A dispensing tool of 1.5 kg hangs from a robot's flange, and this part joins the two. The flange has a 40 mm pilot 6 mm long, four M5 threads on 31.5 mm at 45° and a 5 mm dowel hole at x −15.75 mm. With the flange's end face as z = 0 and x forward, two side plates lie against it at y ±34 mm, with holes for M4 at x −24 and 0, z −3 mm, and an upright 10 mm thick butts against it from below at x 17 to 27 mm, z −8 mm. If the needle is blocked, the wrist can push with 120 N at 279 mm below the flange; 1,500 are wanted a year, and the tool must go back on in the same place.

A blocked needle bends the joint with 120 × 0.279 = 33 N m, which a solid block carries easily. What matters is location, so the plate is milled from 6061 with its seats cut to size.

A 40.02 mm recess, 4 mm deep, centres it on the pilot. The pilot is 6 mm long, so the plate rests on the flange's end face and stays 2 mm clear of the shoulder behind. A dowel pressed into a 4.98 mm reamed hole fixes the angle whenever the tool is refitted.

The floor under the recess is 8 mm thick and takes the four M5 screws. The block measures 58 × 68 × 12 mm. Its sides are flat seats for the side plates, each with two M4 threads 9 mm deep.

CAD program (OpenSCAD, mm):

```openscad
// Tool plate.

$fn = 96;
eps = 0.01;

LEAD = 0.5;  // chamfer at the mouth of a seat
DOWEL_PRESS = 0.02;
M4_PITCH = 0.7;
M4_CORE = 3.3;
M5_CLEAR = 5.5;

TOOL_W = 34;
TOOL_T = 10;
TOOL_REAR = -31;
TOOL_TOP = 4;
TOOL_UNDER = -8;
SPINE_X = 17;
GUSSET_TOP = [for (x = [-24, 0]) [x, TOOL_UNDER + TOOL_T / 2]];
ISO_PCD = 31.5;
ISO_PILOT = 40;
ISO_DOWEL = 5;
ISO_SCREWS = [for (a = [45 : 90 : 315]) ISO_PCD / 2 * [cos(a), sin(a)]];
ISO_DOWEL_AT = [-ISO_PCD / 2, 0];

// A round recess down from z = 0, with a lead-in.
module seat(d, depth) {
    r = d / 2;
    rotate_extrude($fn = 192)
        polygon([
            [0, -depth], [r, -depth], [r, -LEAD],
            [r + LEAD + eps, eps], [0, eps]
        ]);
}

// A through hole down from z = 0.
module drill(d, depth) {
    translate([0, 0, -depth - eps])
        cylinder(d = d, h = depth + 2 * eps);
}

// A blind tapped hole down from z = 0, drilled deeper than its thread.
module tapped(d, core, pitch, depth) {
    deep = depth + 3 * pitch;
    rotate_extrude()
        polygon([
            [0, eps], [d / 2, eps], [d / 2, -depth],
            [core / 2, -depth], [core / 2, -deep],
            [0, -deep - core / 2 * tan(20)]
        ]);
}

difference() {
    translate([TOOL_REAR, -TOOL_W, TOOL_UNDER])
        cube([SPINE_X + TOOL_T - TOOL_REAR, 2 * TOOL_W, TOOL_TOP - TOOL_UNDER]);

    translate([0, 0, TOOL_TOP])
        seat(ISO_PILOT + 0.02, TOOL_TOP);

    for (p = ISO_SCREWS)
        translate(p)
            drill(M5_CLEAR, -TOOL_UNDER);

    translate(ISO_DOWEL_AT)
        drill(ISO_DOWEL - DOWEL_PRESS, -TOOL_UNDER);

    for (side = [-1, 1], p = GUSSET_TOP)
        translate([p[0], side * TOOL_W, p[1]])
            rotate([-90 * side, 0, 0])
                tapped(4, M4_CORE, M4_PITCH, 9);
}
```
